An upright insulating board stands along the top of a steel frame, and this part ties its foot to the frame. The datum is the line where the board's outer face meets the frame's level top, at the middle of the joint.

- The board is 3.2 mm thick. It has two 4.1 mm holes, 18 above the datum and 98 to each side.
- The frame has two M5 threads, 12 mm outward and 89 to each side. Its edge is 27 mm outward.
- The board may carry 120 N downward, from fuses that rest on it.
- The board is replaced seldom, but the whole joint must come off the frame with ordinary tools.
- Indoors. One part must suit the left and the right side; 800 a year.

An angle 250 mm long answers both rows of holes, with 27 mm left beyond the outermost. It is symmetrical end to end, so turning it round serves the other side.

The foot is 22 wide and stays inside the frame's edge; the upright is 31 high and holds the board well above its holes. Load goes down the upright and into the foot, whose bolts stand only 12 mm out.

Mild steel 2.28 thick is cut by laser and bent once, which needs no tool of its own at this number. With the board it makes a stack of 5.5 mm, right for 4 mm blind rivets with a grip of 5 to 6.5. The foot has 5.5 mm holes for M5 bolts, so angle and board lift off together. Paint protects it.

The part in CadQuery (millimetres):

```python
"""Barrier angle."""

import cadquery as cq

THIN, THIN_R = 2.28, 2.4
CLEAR = {3: 3.4, 4: 4.5, 5: 5.5, 6: 6.6, 8: 9, 10: 11, 12: 13.5}  # clearance holes, ISO 273 medium
ANGLE_L = 250
ANGLE_LEGS = (22, 31)
ANGLE_PITCH = 196
ANGLE_RIVET_Z, ANGLE_SCREW_X, ANGLE_SCREW_PITCH, ANGLE_SPARE_HOLES = 18, 12, 178, (87, 23, 4)

bend = THIN + THIN_R

angle = (
    cq.Workplane("XZ")
    .moveTo(0, ANGLE_LEGS[1])
    .lineTo(0, bend)
    .tangentArcPoint((bend, 0), relative=False)
    .lineTo(ANGLE_LEGS[0], 0)
    .lineTo(ANGLE_LEGS[0], THIN)
    .lineTo(bend, THIN)
    .tangentArcPoint((THIN, bend), relative=False)
    .lineTo(THIN, ANGLE_LEGS[1])
    .close()
    .extrude(ANGLE_L / 2, both=True)
)

rivet_holes = (
    cq.Workplane("YZ")
    .center(0, ANGLE_RIVET_Z)
    .rarray(ANGLE_PITCH, 1, 2, 1)
    .circle(4.1 / 2)
    .extrude(THIN)
)
spare_holes = (
    cq.Workplane("YZ")
    .center(0, ANGLE_SPARE_HOLES[1])
    .rarray(2 * ANGLE_SPARE_HOLES[0], 1, 2, 1)
    .circle(ANGLE_SPARE_HOLES[2] / 2)
    .extrude(THIN)
)
screw_holes = (
    cq.Workplane("XY")
    .center(ANGLE_SCREW_X, 0)
    .rarray(1, ANGLE_SCREW_PITCH, 1, 2)
    .circle(CLEAR[5] / 2)
    .extrude(THIN)
)

result = angle.cut(rivet_holes).cut(spare_holes).cut(screw_holes)
```
